Between an output shaft and a gearhead, this floating part passes torque while the two axes lie up to 0.1 mm apart; it should allow 0.4 mm. Measured from the shaft's shoulder, a stainless tang 5.95 mm thick and 10 mm wide reaches to 5.5 mm. From the other side come two steel dogs, set square to the tang: 5.95 mm thick, between 9.5 and 12 mm from the axis, with 1 mm tip chamfers. Their tips stop at 1 mm, and the floor between them lies at 6.5 mm.

Peak torque is 5.4 N·m either way, at up to 167 rpm, greased and dry of sea water. At assembly the dogs must find their places as the gearhead slides in, watched through an 8 mm sight hole in the motor adapter. Plan for 300 a year.

Sliding contact with stainless on one side and steel on the other suggests phosphor bronze, greased. The disc is turned to 24 mm, as wide as the dogs reach, and parted off 5.5 mm thick, so it has 1 mm of end float.

A slot of 6 × 11.5 mm takes the tang. With its 1.6 mm corners, which suit a small end mill, it leaves 0.4 mm of travel each way. Two 6 mm notches, square to it and open outward, take the dogs. Slot and notches are milled in one set-up so that they stay square.

The notch floors lie 7 mm from the axis, which leaves a 4 mm web beside the slot. Its stress at peak is estimated at 195 MPa, against a yield near 280 MPa, and is still to be tested. Chamfers of 0.3 mm on both faces help the dogs in.

The model, in FreeCAD:

```python
"""Coupling slider."""

import FreeCAD as App
import Part
from FreeCAD import Vector

EDGE = 0.3  # broken edges
COUPLING_D, SLIDER_T = 24, 5.5
SLOT_W, SLOT_L, SLOT_R = 6, 11.5, 1.6
DOG_NOTCH_FLOOR = 7

Z = Vector(0, 0, 1)

disc = Part.makeCylinder(COUPLING_D / 2, SLIDER_T)
disc.rotate(Vector(), Z, 90)  # puts the seam where a notch removes it

slot = Part.makeBox(SLOT_L, SLOT_W, SLIDER_T, Vector(-SLOT_L / 2, -SLOT_W / 2, 0))
slot = slot.makeFillet(SLOT_R, [e for e in slot.Edges if e.BoundBox.ZLength > SLIDER_T / 2])

notch = slot.rotated(Vector(), Z, 90)
notch_y = DOG_NOTCH_FLOOR + SLOT_L / 2
notches = [notch.translated(Vector(0, y, 0)) for y in (notch_y, -notch_y)]

slider = disc.cut([slot] + notches)
rims = [e for e in slider.Edges if abs(e.CenterOfMass.z - SLIDER_T / 2) > SLIDER_T / 4]
slider = slider.makeChamfer(EDGE, rims)

result = slider
Part.show(result)
```
